Please design the pin on which a robot's forearm swings in its fork. We build 150 robots a year.

Start from the seat in the far cheek, zero, and count toward the near one. The far cheek is 18 thick, bored 30, with four M5 tapped holes on 41 in its seat. Two taper roller bearings of 25 bore lie at 37 to 52 and 132 to 147, with a spacer between. A sleeve, 25 inside and 30 outside, runs on from there through the near cheek to 184.5; that cheek's seat is at 184. An M24 × 1.5 locknut, 12 high, closes the stack.

The nut must clamp the bearings without pinching the fork, and the pin mustn't turn. The seats lie 18 deep under flat lids. The bearing nearer zero can load the pin with 13 kN.

Load decides the steel. The far cheek takes about 10.2 kN, 35.5 mm from the loaded bearing's middle: 363 N m. On a 25 mm shaft (W 1,534 mm³) that is 237 MPa, so I choose 42CrMo4, turned from bar.

The pin is 30 across through the far cheek and steps down to 24.99 at 37, right against the first bearing. The nut pulls the whole stack onto that step. The sleeve stands 0.5 proud of the near seat, so the nut never touches the fork.

A 51 mm head, 6 thick, takes the four M5 screws. They stop the pin from turning and fix it to one cheek only.

The thread is 14 long and ends in a relief inside the sleeve, so the nut can run fully home. Head and thread both stay below the lids.

CAD program (CadQuery, mm):

```python
"""Elbow pin."""

import cadquery as cq

CLEAR = {3: 3.4, 4: 4.5, 5: 5.5, 6: 6.6, 8: 9, 10: 11}

CUP_X = 92
PIN_D, SLEEVE_D, PIN_FLANGE = 25, 30, 51
PIN_THREAD = 24
PIN_HEAD = 6
NUT_T = 12
CUP_BACK = 55
PIN_GRIP = 2 * CUP_X + 0.5

# z = 0 under the head, and the shank runs toward -z; the thread ends in a relief inside the last bore.
neck = CUP_X - CUP_BACK

result = (
    cq.Workplane("XY")
    # head: the flange screwed to the far cheek
    .circle(PIN_FLANGE / 2)
    .extrude(PIN_HEAD)
    .faces(">Z").edges().chamfer(1)
    # neck
    .faces("<Z").workplane()
    .circle(SLEEVE_D / 2 - 0.01)
    .extrude(neck)
    .faces("<Z").edges().chamfer(0.5)
    # shank
    .faces("<Z").workplane()
    .circle(PIN_D / 2 - 0.005)
    .extrude(PIN_GRIP - 3 - neck)
    .faces("<Z").edges().chamfer(0.5)
    # relief
    .faces("<Z").workplane()
    .circle(PIN_THREAD / 2 - 1.2)
    .extrude(3)
    # thread
    .faces("<Z").workplane()
    .circle(PIN_THREAD / 2)
    .extrude(NUT_T + 2)
    .faces("<Z").edges().chamfer(1.2)
    # bolt holes in the head
    .faces(">Z").workplane()
    .polarArray(41 / 2, 45, 360, 4)
    .hole(CLEAR[5], PIN_HEAD)
)
```
